Design the forearm of a foundry robot, which carries a wrist and 50 kg, the load's centre 375 mm beyond the wrist centre. All distances count from that centre. A roll flange, 200 mm across with twelve M8 threads on a 184 mm circle, ends 757 mm behind it. The wrist's reducer seats 74 mm to one side of the roll axis, with an 88 mm pilot and twelve M6 on a 104 mm circle. Two servo motors, 80 mm square and 150 mm long, lie across the arm 195 and 280 mm behind. Their 15 mm belts run 102.5 and 121.5 mm to the reducer's side. Each motor hangs from an 82 × 114 mm plate with four M6 screws at 54 × 100 mm, and a bearing bridge over the belt wheels takes three M5 on the 104 mm circle. A coil of leads, up to about 100 mm across, winds inside the rear half. The front 400 mm may be 250 mm wide with covers on, and must meet IP67. Roll torque peaks at 760 N m. 300 a year.

Weight out here loads every axis behind it, so the arm is cast in A356. One piece with tube, motor room and belt room has no joints to seal between them. Printed sand cores form the rooms, and three set-ups on the mill and a drilling jig finish it.

The rear is a tapering tube, 168 mm across next to the collar, with an 8 mm wall there. The payload bends it with 491 N × 1.1 m = 540 N m, or 3.5 MPa on 154 cm³; casting and stiffness set the wall, not strength.

In front, a floor carries the reducer on one face and the motors on the other; it is 14 mm thick at the reducer and 28 at the motors. The belt room opens to one side and a six-sided motor room to the other. An 86 mm high window lets the 80 mm motors in from the belt side. The two cover faces are 209 mm apart, which leaves room for lids.

O-ring grooves at collar and reducer seat, and closely spaced M4 threads round both openings, keep water out.

The part in build123d (millimetres):

```python
"""Forearm. It points to -x along the roll axis, with the wrist centre at x = -1035 and the belts toward +y."""

import math
from collections import namedtuple
from functools import cache
from build123d import *

FOREARM_LENGTH = 1035
BARREL_FRONT = -240
MARK_4_R = 132  # the top of the collar's lug, which has the roll axis's zero hole
COLLAR_R, COLLAR_BACK, COLLAR_FRONT = 105, -267, -305
TUBE = [(84, COLLAR_FRONT - 7), (82, -350), (66, -540, 600), (63, -660)]  # r, x
TUBE_WALL = 8
SLAB_ROWS = [(-1035, 78, 152, 71, 5), (-915, 76, 152, 71, 5), (-875, 50, 152, 71, 5), (-825, 8, 152, 71, 5), (-765, -34, 152, 71, 5),
             (-705, -36, 150, 70, 6), (-640, -34, 112, 62, 16), (-570, -32, 78, 55, 27), (-500, -28, 50, 40, 30)]
SLAB_R, SLAB_IN, SLAB_OUT = 74, 74, 140
BELT_FLOOR, BELT_HALF, BELT_END, WINDOW_HALF = 88, 59, -710, 43  # the belt room, and the window that passes the motors
LID_Y, LID_HALF = -69, 58
LID_X = (-920, -874, -641, -593)  # the six-sided motor housing: tip, shoulder, shoulder, tip
PITCH = {3: 0.5, 4: 0.7, 5: 0.8, 6: 1, 8: 1.25, 10: 1.5, 12: 1.75, 16: 2}
CLEARANCE = {3: 3.4, 4: 4.5, 5: 5.5, 6: 6.6, 8: 9, 10: 11, 12: 13.5, 16: 17.5, 20: 22}
DRILL_POINT = 140
WRIST_CLAMP = 25
Reducer = namedtuple("Reducer", "name sold grams ratio flange pilot nose body head spigot bolts out_bolts dowel bore drive races section seal")


def polar(r, degrees):
    return r * math.cos(math.radians(degrees)), r * math.sin(math.radians(degrees))


def ring(across, count, first=0):
    return [polar(across / 2, first + 360 * k / count) for k in range(count)]


def grid(half_u, half_v):
    return [(half_u, half_v), (-half_u, half_v), (-half_u, -half_v), (half_u, -half_v)]


def rect(u0, u1, v0, v1, r=0):
    return [(u0, v0, r), (u1, v0, r), (u1, v1, r), (u0, v1, r)]


def side(y):
    """Sketch plane in x, z; it faces -y."""
    return Plane.XZ.offset(-y)


def end(x):
    """Sketch plane in y, z; it faces +x."""
    return Plane.YZ.offset(x)


def facing(origin, way, x_dir=None):
    """A place on a face, with z pointing out of the metal."""
    return Plane(origin, x_dir or ((0, 1, 0) if abs(way[0]) > 0.9 else (1, 0, 0)), way).location


def outline(plane, corners):
    """A closed sketch through corners (u, v) or (u, v, radius)."""
    points, runs, edges = [Vector(c[0], c[1]) for c in corners], [], []
    for k, (corner, point) in enumerate(zip(corners, points)):
        back, on = (points[k - 1] - point).normalized(), (points[(k + 1) % len(points)] - point).normalized()
        r, half = corner[2] if len(corner) > 2 else 0, math.radians(back.get_angle(on)) / 2
        runs.append((point + back * (r / math.tan(half)), point + (back + on).normalized() * (r / math.sin(half) - r), point + on * (r / math.tan(half))) if r else (point,))
    for run, following in zip(runs, runs[1:] + runs[:1]):
        if len(run) > 1:
            edges.append(Edge.make_three_point_arc(*run))
        if (following[0] - run[-1]).length > 1e-6:
            edges.append(Edge.make_line(run[-1], following[0]))
    face = Face(Wire(edges))
    return plane * (face if face.normal_at().Z > 0 else -face)


def disc(plane, d, at=(0, 0)):
    return plane * Pos(*at) * Face(Wire.make_circle(d / 2))


def evenly(rows, count):
    """Rows at even steps, on curves through the given rows that never overshoot them."""
    rates = [[(v - u) / (b[0] - a[0]) for u, v in zip(a, b)] for a, b in zip(rows, rows[1:])]
    slopes = [rates[0], *([2 * p * q / (p + q) if p * q > 0 else 0 for p, q in zip(a, b)] for a, b in zip(rates, rates[1:])), rates[-1]]
    out = []
    for i in range(count):
        s = rows[0][0] + (rows[-1][0] - rows[0][0]) * i / (count - 1)
        k = min(sum(row[0] <= s for row in rows[1:]), len(rows) - 2)
        h = rows[k + 1][0] - rows[k][0]
        t = (s - rows[k][0]) / h
        out.append([(1 + 2 * t) * (1 - t) ** 2 * a + t * (1 - t) ** 2 * h * p + t * t * (3 - 2 * t) * b + t * t * (t - 1) * h * q
                    for a, b, p, q in zip(rows[k], rows[k + 1], slopes[k], slopes[k + 1])])
    return out


FLIP = Rot(180, 0, 0)
WRIST = Pos(-FOREARM_LENGTH, 0, 0)
REDUCER_4 = Reducer("Reducer 4", "hollow cycloidal reducer size 50C, ratio 32.5, 490 N m, with main bearings and lip seal", 13500, 32.5,
                    (222, 22), (182, -41), (222, 22), (160, -40), (160, 8, 24), (70, 29), (ring(202, 12, 15), 8, 9), (ring(130, 9), 10, 20), ((-65, 0), 8),
                    [(38.1, -40), (38.1, -22), (41.1, -22), (41.1, -10), (21.5, -10), (21.5, 24), (25.1, 24), (25.1, 28.2), (25.9, 29)],
                    [(41, -21.8), (38, -21.8), (38, -50), (26, -50), (26, -58), (23, -58), (23, -10.2), (41, -10.2)], (-32, -6), (148, 172, 12), 178)
REDUCER_5 = Reducer("Reducer 5", "hollow cycloidal reducer size 140, ratio 57, 268 N m, with crossed-roller main bearing 80x120x16, input bearing, and lip seals at input and output", 4600, 57,
                    (142, 24), (88, -19), (136, 35), (80, 2), (112, 25, 42), (112, 42), (ring(104, 12, 15), 6, -8), ([polar(48, 36 * k) for k in range(-3, 4)], 8, 14), (polar(48, 144), 6),
                    [(22.6, 2), (22.6, 8), (25.1, 8), (25.1, 24), (13, 24), (13, 28), (16.01, 28), (16.01, 41.2), (16.81, 42)],
                    [(11.5, 23.8), (25, 23.8), (25, 8.2), (22.5, 8.2), (22.5, -20), (21, -20), (21, -37), (15, -37), (15, -30), (11.5, -30)], (9,), (80, 120, 16), 128)
SEAT_4 = facing((BARREL_FRONT, 0, 0), (-1, 0, 0))  # the roll reducer's seat, behind the roll flange
SEAT_5 = facing((0, SLAB_IN, 0), (0, -1, 0))  # the wrist reducer's seat, counted from the wrist centre
SLIP = 0.02
WIDE_SLIP = 0.04
LEAD = 0.8
BELT_PITCH = 5
Belt = namedtuple("Belt", "teeth wheel motor y")
BELT_5, BELT_6 = Belt(148, 44, 28, 102.5), Belt(110, 36, 28, 121.5)
GLAND_DEPTH = 0.8
ROLL_FLANGE_D = 200
ROLL_FLANGE_T = 14
COLLAR_BOLTS = ring(184, 12, 15)
PLATE_SLOTS = grid(27, 50)


def pitch_r(teeth):
    return teeth * BELT_PITCH / (2 * math.pi)


def belt_centres(belt):
    r1, r2 = pitch_r(belt.wheel), pitch_r(belt.motor)
    free = belt.teeth * BELT_PITCH - math.pi * (r1 + r2)
    return (free + math.sqrt(free ** 2 - 8 * (r1 - r2) ** 2)) / 4


def output(seat, reducer):
    """The driven link's face, where it lies on the reducer's output."""
    return seat * Pos(0, 0, reducer.head[2]) * FLIP


MOTOR_5 = WRIST * facing((belt_centres(BELT_5), BELT_FLOOR, 0), (0, 1, 0))
MOTOR_6 = WRIST * facing((belt_centres(BELT_6), BELT_FLOOR, 0), (0, 1, 0))
Holes = namedtuple("Holes", "name at spots d depth kind through sink pitch", defaults=("drill", False, None, 0))
Seat = namedtuple("Seat", "name at d depth fit lead", defaults=(False, 0))
Groove = namedtuple("Groove", "name at bore cord width", defaults=(2, 3))  # for an O-ring


def tapped(name, at, spots, size, depth, through=False, pitch=None):
    return Holes(name, at, spots, size, depth, "tap", through, None, pitch or PITCH[size])


def clear(name, at, spots, size, depth, sink=None):
    return Holes(name, at, spots, CLEARANCE[size], depth, "drill", True, sink)


def reamed(name, at, spots, d, depth, through=False):
    return Holes(name, at, spots, d, depth, "ream", through)


def pilot_drill(holes):
    """Diameter, and depth at that diameter, of the drill that makes these holes or goes before their tap or reamer."""
    d = {"tap": round(holes.d - holes.pitch + 0.01, 1), "ream": holes.d - 0.2}.get(holes.kind, holes.d)
    return d, holes.depth + (0 if holes.through else {"tap": math.ceil(2.5 * holes.pitch), "ream": 0.5}.get(holes.kind, 0))


def cutter(feature):
    """The room that one hole, seat or groove takes, along -z from the origin."""
    if isinstance(feature, Groove):
        return Solid.revolve(outline(Plane.XZ, rect(feature.bore / 2, feature.bore / 2 + feature.width, -GLAND_DEPTH * feature.cord, 1)), 360, Axis.Z)
    r = feature.d / 2
    if isinstance(feature, Seat):
        steps = [(r + feature.lead, 0), (r, -feature.lead), (r, -feature.depth)] if feature.lead else [(r, 0), (r, -feature.depth)]
        tip = -feature.depth
    else:
        (drill, deep), sink = pilot_drill(feature), feature.sink
        steps = [(sink[0] / 2, 0), (sink[0] / 2, -sink[1]), (r, -sink[1])] if sink else [(r, 0)]
        steps += [(r, -feature.depth)] + [(drill / 2, -feature.depth), (drill / 2, -deep)] * (deep > feature.depth)
        tip = -deep - (0 if feature.through else drill / 2 / math.tan(math.radians(DRILL_POINT / 2)))
    return Solid.revolve(outline(Plane.XZ, [(0, 1), (steps[0][0], 1), *steps, (0, tip)]), 360, Axis.Z)


def machine(*features):
    """Takes holes and seats out of the part that is being built."""
    for feature in features:
        room = cutter(feature)
        add([room.moved(feature.at * Pos(*spot)) for spot in getattr(feature, "spots", [(0, 0)])], mode=Mode.SUBTRACT)


def pilot_seat(name, at, d, depth):
    return Seat(name, at, d + (SLIP if d <= 100 else WIDE_SLIP), depth, True, LEAD)


def plug_hole(at, depth):
    return tapped("grease port", at, [(0, 0)], 10, depth, True, 1)


def zero_hole(at):
    """Each axis has one on either side of its joint, drilled in a jig from the part's two pilots. A two-pin gauge drops into both in the zero pose."""
    return reamed("zero hole", at, [(0, 0)], 6, 8)


CLAMP_SCREWS = [(-26, 0), (26, 0)]
ROLL_FACE = output(SEAT_4, REDUCER_4)
COLLAR_SEAT = ROLL_FACE * Pos(0, 0, -ROLL_FLANGE_T)
COVER_FACE, LID_FACE, BELT_FACE = facing((0, SLAB_OUT, 0), (0, 1, 0)), facing((0, LID_Y, 0), (0, -1, 0)), facing((0, BELT_FLOOR, 0), (0, 1, 0))
COLLAR_PLAY = 0.12
BRIDGE_SCREWS = [polar(52, turn) for turn in (90, 180, 270)]
COVER_SCREWS = ([(x, way * (BELT_HALF + 6)) for x in range(-FOREARM_LENGTH, BELT_END - 20, 75) for way in (1, -1)] + [(BELT_END + 5.5, z) for z in (-32, 32)]
                + [(u - FOREARM_LENGTH, v) for u, v in (polar(BELT_HALF + 6, 150), polar(BELT_HALF + 6, 210))])
LID_ROW, LID_INSET = 4, 5  # screws along each side of the motor lid, close enough to keep its gasket squeezed between them; the end ones lie this far from its shoulders
LID_PITCH = (LID_X[2] - LID_X[1] - 2 * LID_INSET) / (LID_ROW - 1)
LID_SCREWS = [(LID_X[0] + 11, 0), (LID_X[3] - 11, 0)] + [(LID_X[1] + LID_INSET + k * LID_PITCH, way * (LID_HALF - 6.5)) for k in range(LID_ROW) for way in (1, -1)]
HOSE_PAD, PURGE_PORT = facing((-520, -75, 0), (0, -1, 0)), facing((-747, 116, -SLAB_ROWS[4][3]), (0, 0, -1))
LEAD_BRIDGE = facing((-652, WRIST_CLAMP / 2, 0), (0, -1, 0), (0, 0, 1))  # takes the clamp of the wrist motors' leads, which are coiled from here to the elbow
FOREARM_EARTH = LEAD_BRIDGE * Pos(40, 0) * Rot(0, 0, -90)
FRONT_PADS, TOP_BOSS = [facing((-900, 14, way * 25.2), (-LID_HALF, 0, way * (LID_X[1] - LID_X[0])), (0, 1, 0)) for way in (-1, 1)], Pos(-716, 5, 73)
COLLAR_GROOVE, CASE_5_GROOVE = Groove("collar seal", COLLAR_SEAT, 160), Groove("case seal", WRIST * SEAT_5, 122)  # the first keeps water from the bore, the second from the reducer's pilot and screw holes
FOREARM_CUTS = {
    "collar": [Seat("collar pilot", facing((COLLAR_BACK, 0, 0), (1, 0, 0)), ROLL_FLANGE_D + COLLAR_PLAY, COLLAR_BACK - COLLAR_SEAT.position.X, True, LEAD),
               clear("collar screws", COLLAR_SEAT, COLLAR_BOLTS, 8, COLLAR_SEAT.position.X - COLLAR_FRONT), COLLAR_GROOVE],
    "belt": [tapped("cover screws", COVER_FACE, COVER_SCREWS, 4, 11), *[tapped("motor plate screws", at, PLATE_SLOTS, 6, 12) for at in (MOTOR_5, MOTOR_6)],
             clear("case screws", WRIST * BELT_FACE, REDUCER_5.bolts[0], 6, BELT_FLOOR - SLAB_IN)],
    "lid": [pilot_seat("case pilot", WRIST * SEAT_5, REDUCER_5.pilot[0], BELT_FLOOR - SLAB_IN + 1), CASE_5_GROOVE, tapped("lid screws", LID_FACE, LID_SCREWS, 4, 10),
            tapped("hose clamp screws", HOSE_PAD, [(0, -22), (0, 22)], 6, 9)],
    "jig": [tapped("clamp screws", LEAD_BRIDGE, CLAMP_SCREWS, 5, 12, True), plug_hole(PURGE_PORT, SLAB_ROWS[4][3] - BELT_HALF),  # the belt room is dry; this port takes purge air
            tapped("earth screw", FOREARM_EARTH, [(0, 0)], 5, 12, True), tapped("hose clamp screw", TOP_BOSS, [(0, 0)], 6, 10),
            tapped("bridge screws", WRIST * BELT_FACE, BRIDGE_SCREWS, 5, BELT_FLOOR - SLAB_IN, True),
            zero_hole(Pos((COLLAR_BACK + COLLAR_FRONT) / 2, 0, MARK_4_R)), zero_hole(WRIST * facing((0, 82, -SLAB_R), (0, 0, -1)))],
}


def lid_outline(less=0):
    """The six-sided motor housing seen from the side, or a line that far inside it."""
    tip, front, back, tail = LID_X
    slope = (front - tip) / LID_HALF
    point, shoulder = less * math.hypot(1, slope), less * (math.hypot(1, slope) - slope)
    return [(tip + point, 0, 6), (front + shoulder, less - LID_HALF, 6), (back - shoulder, less - LID_HALF, 6), (tail - point, 0, 6), (back - shoulder, LID_HALF - less, 6), (front + shoulder, LID_HALF - less, 6)]


def belt_outline(more=0):
    """The belt room seen from the side, or a line that far outside it."""
    half = BELT_HALF + more
    return [(-FOREARM_LENGTH - half, -half, half), (BELT_END + more, -half, 11 + more), (BELT_END + more, half, 11 + more), (-FOREARM_LENGTH - half, half, half)]


@cache
def forearm_body(stock=0):
    with BuildPart() as forearm:
        loft([outline(end(x), rect(y0, y1, -h, h, r)) for x, y0, y1, h, r in evenly(SLAB_ROWS, 22)])
        extrude(outline(side(82), lid_outline()), 82 - LID_Y + stock)  # housing of motors 5 and 6
        fillet(forearm.edges(Select.NEW), 7)
        revolve(WRIST * outline(Plane.XY, [(0, SLAB_IN - stock), (SLAB_R, SLAB_IN - stock), (SLAB_R, 160), (0, 160)]), Axis(WRIST.position, (0, 1, 0)))
        split(bisect_by=side(SLAB_OUT + stock), keep=Keep.TOP)
        revolve(outline(Plane.XY, [(COLLAR_BACK + stock, 0), (COLLAR_BACK + stock, COLLAR_R), (COLLAR_FRONT - stock, COLLAR_R), (COLLAR_FRONT - stock, TUBE[0][0]),
                                   *[(x, r, *more) for r, x, *more in TUBE], (-780, 54), (-780, 0)]), Axis.X)
        extrude(outline(Plane(HOSE_PAD), rect(-10, 10, -32, 32, 9.5)), -22)  # pad for a tool's hose clamp
        fillet(forearm.edges(Select.NEW), 5)
        extrude(outline(side(14), rect(COLLAR_FRONT + 4, COLLAR_BACK - 4, COLLAR_R - 3, MARK_4_R, 4)), 28)
        for at in FRONT_PADS:
            extrude(outline(Plane(at).offset(4), rect(-20, 20, -19, 19, 4)), -6)
        extrude(disc(Plane(TOP_BOSS), 18), -8)
    return forearm.part


@cache
def forearm_room(stock=0):
    """The bore, the motor room and the belt room"""
    with BuildPart() as room:
        revolve(outline(Plane.XY, [(-250, 0), (-250, TUBE[0][0] - TUBE_WALL), (-310, TUBE[0][0] - TUBE_WALL), (-480, 61), (-560, 52), (-640, 49), (-640, 0)]), Axis.X)
        extrude(outline(side(60), lid_outline(7)), 60 - LID_Y - 16)
        extrude(outline(side(LID_Y + 20), lid_outline(13)), 40)
        extrude(outline(side(100), rect(-884, BELT_END - 1, -WINDOW_HALF, WINDOW_HALF, 5)), 45)
        extrude(outline(side(SLAB_OUT + 20), belt_outline(-stock)), SLAB_OUT + 20 - BELT_FLOOR - stock)
        extrude(outline(side(SLAB_OUT), rect(-FOREARM_LENGTH + 38, -880, -38, 38, 6)), SLAB_OUT - BELT_FLOOR)
        extrude(WRIST * disc(side(SLAB_OUT), REDUCER_5.pilot[0] - 8), SLAB_OUT - SLAB_IN + 8)
        extrude(outline(end(BELT_END - 6), rect(10, 118, -42, 42, 8)), 20)
        loft([outline(end(x), rect(10, y, -h, h, r)) for x, y, h, r in ((BELT_END + 10, 122, 58, 8), (-670, 116, 56, 12), (-620, 88, 50, 16), (-560, 58, 40, 20))])
        extrude(outline(Plane(LEAD_BRIDGE), rect(-70, 70, -10, 10)), -12, mode=Mode.SUBTRACT)
    return room.part


with BuildPart() as forearm:
    add(forearm_body())
    add(forearm_room(), mode=Mode.SUBTRACT)
    machine(*sum(FOREARM_CUTS.values(), []))

result = forearm.part
```
